Cables pass up through the middle of a robot's greased base joint, and this part keeps them apart from the gears that turn round them. It stands still on the underside of the reducer, taken as level 0, where there are four M5 threads on a 92 mm circle and a 74 × 2 mm O-ring; above, it passes a 70.2 mm reducer bore, a gear with a 72 mm bore at 56 to 133 mm and a lip seal for a 70 mm shaft at 136 to 144 mm, and ends inside a turning plastic tower that narrows to 69 mm at 148.5 mm. Below there is a 116 mm hole in the base; the two bundles, 22 and 17 mm thick, twist by 170° each way, and 1,000 tubes are needed a year.

The seal and the reducer bore set a 70 mm outside diameter. A 60 mm bore leaves a 5 mm wall and ample room for both bundles to twist.

I make it as a cored iron casting and turn it. Cut from 106 mm steel bar, it would start at nearly 12 kg and end at about 1.5 kg, which is wasteful at 1,000 a year. Iron also gives the seal a sound track at the joint's low speed, though not as turned: the spiral feed marks would pump grease past the lip, so the track is then plunge-ground to Ra 0.2 to 0.8 µm.

A flange 106 mm across and 6 mm thick covers the O-ring and takes four M5 screws. The tube ends at 146.5 mm, past the seal and 2 mm short of the tower's narrowing.

At the bottom it runs on 16 mm below the flange, where the bore flares from 60 to 66 mm. This leads the bundles in. Left sharp, the mouth's inner edge would chafe them as they twist, so it is rounded to 1 mm, for which the 2 mm wall there has room.

CAD program (CadQuery, mm):

```python
"""Guard tube. Levels are heights above the robot's floor: the reducer's underside, level 0 in the brief, is at 268."""

import cadquery as cq

LEAD_IN = 0.5
CLEARANCE = 5.5

J1_CARRIER_Z, TUBE_D, TUBE_BORE, TUBE_FLANGE_D = 268, 70, 60, 106
J1_SEAL = (70, 85, 8)
J1_SEAL_Z = 404
TUBE_SCREWS_D, TUBE_SCREWS_SEAT = 92, J1_CARRIER_Z - 6
TOWER_Z = (J1_SEAL_Z + J1_SEAL[2], 552)
TUBE_FOOT = TUBE_SCREWS_SEAT - 16
TUBE_TOP = TOWER_Z[0] + 2.5

GUARD_TUBE = (
    (TUBE_BORE / 2, TUBE_SCREWS_SEAT),
    (TUBE_BORE / 2 + 3, TUBE_FOOT),
    (TUBE_D / 2, TUBE_FOOT),
    (TUBE_D / 2, TUBE_SCREWS_SEAT),
    (TUBE_FLANGE_D / 2, TUBE_SCREWS_SEAT),
    (TUBE_FLANGE_D / 2, J1_CARRIER_Z),
    (TUBE_D / 2, J1_CARRIER_Z),
    (TUBE_D / 2, TUBE_TOP),
    (TUBE_BORE / 2, TUBE_TOP),
)  # its flared foot leads the bundles in
MOUTH_R = 1  # the foot's inner edge, rounded so that it doesn't chafe the bundles


def make_guard_tube():
    tube = cq.Workplane("XZ").polyline(GUARD_TUBE).close().revolve(360, (0, 0, 0), (0, 1, 0))
    tube = tube.faces(">Z").edges().chamfer(1)
    tube = tube.edges(cq.selectors.RadiusNthSelector(-1)).chamfer(LEAD_IN)
    tube = tube.faces("<Z").edges(cq.selectors.RadiusNthSelector(-1)).chamfer(LEAD_IN)
    tube = tube.faces("<Z").edges(cq.selectors.RadiusNthSelector(0)).fillet(MOUTH_R)
    holes = (
        cq.Workplane("XY", origin=(0, 0, TUBE_SCREWS_SEAT))
        .polarArray(TUBE_SCREWS_D / 2, 45, 360, 4)
        .circle(CLEARANCE / 2)
        .extrude(J1_CARRIER_Z - TUBE_SCREWS_SEAT)
    )
    return tube.cut(holes)


result = make_guard_tube()
```
